This part carries 25 A continuously from a wire clamp to a fixed contact in a four-pole contactor. We need 2.4 million a year, eight per unit.

Distances run outwards from the pole's centre. A contact tip, 3.4 mm across, is welded on at 9.4 mm. The clamp is centred at 31.5 mm, is 6 mm long and 4.4 mm wide inside. Its screw presses on the front with about 1,400 N and squeezes the wire against the back.

In four positions the tip faces back, on a surface 4.5 mm in front of the wire's clamping face. In the other four it faces forwards, 3 mm behind that face. One part should serve both.

The housing has a rib 1.2 mm thick at 14.5 mm, with a notch 5.2 mm wide, in a channel 6.6 mm wide. An end wall stands at 36.3 mm. Pushing or pulling the wire must not shift the part.

The two tip positions differ by 4.5 - 3 = 1.5 mm. If the strip is 1.5 mm thick, one cranked bar fits both when turned over.

Copper carries the current, with silver plating for the joints. The bar is 5 mm wide, and 4 mm at the clamp to pass inside its 4.4 mm. A 1.5 mm hole for the die's pilot makes the narrowest section 3.5 × 1.5 mm, so 25 A gives 4.8 A/mm².

A progressive die blanks the strip and bends it twice, at 60° and with 1.2 mm inside radii. Two ears make the bar 6.2 mm wide just outside the rib. They can't pass its 5.2 mm notch, so a wire pushed in doesn't drive the bar towards the contacts. At the other end the bar stops at 36.2 mm, 0.1 mm short of the wall, which takes the pull.

CAD program (OpenSCAD, mm):

```openscad
// Contact bar.

$fn = 96;

STRIP = 1.5;
BAR_W = 5;
TONGUE_W = 4;
BEND_R = 1.2;
CRANK = 4.5;
CRANK_Y = 19.3;
CRANK_ANGLE = 60;
BAR_IN = 7.1;
TONGUE_Y = 23.2;
BAR_OUT = 36.2;
EAR_Y = 15.2;
EAR_L = 2.7;
EAR_W = 6.2;
PILOT_D = 1.5;
PILOT_Y = 14;
eps = 0.01;

CRANK_END = CRANK_Y + CRANK / tan(CRANK_ANGLE);

// Points of an arc about c, from angle a0 to a1.
function arc(c, r, a0, a1, n = 16) =
    [for (i = [0 : n]) let (a = a0 + (a1 - a0) * i / n) c + r * [cos(a), sin(a)]];

// A block, w x l, centred on x, from y and z0 up to z1.
module block(y, w, l, z0, z1) {
    translate([-w / 2, y, z0])
        cube([w, l, z1 - z0]);
}

// Side view of the cranked strip, with BEND_R inside each bend.
module strip_profile() {
    mid_r = BEND_R + STRIP / 2;
    setback = mid_r * tan(CRANK_ANGLE / 2);
    upper = [CRANK_Y - setback, CRANK - mid_r];
    lower = [CRANK_END + setback, mid_r];

    polygon(concat(
        [[BAR_IN, CRANK + STRIP / 2]],
        arc(upper, BEND_R + STRIP, 90, 90 - CRANK_ANGLE),
        arc(lower, BEND_R, 270 - CRANK_ANGLE, 270),
        [[TONGUE_Y, STRIP / 2], [TONGUE_Y, -STRIP / 2]],
        arc(lower, BEND_R + STRIP, 270, 270 - CRANK_ANGLE),
        arc(upper, BEND_R, 90 - CRANK_ANGLE, 90),
        [[BAR_IN, CRANK - STRIP / 2]]
    ));
}

module bar() {
    difference() {
        union() {
            rotate([90, 0, 90])
                linear_extrude(height = BAR_W, center = true)
                    strip_profile();
            block(TONGUE_Y - eps, TONGUE_W, BAR_OUT - TONGUE_Y + eps, -STRIP / 2, STRIP / 2);
            block(EAR_Y, EAR_W, EAR_L, CRANK - STRIP / 2, CRANK + STRIP / 2);
        }
        // for the die's pilot
        translate([0, PILOT_Y, 0])
            cylinder(d = PILOT_D, h = 2 * CRANK);
    }
}

bar();
```
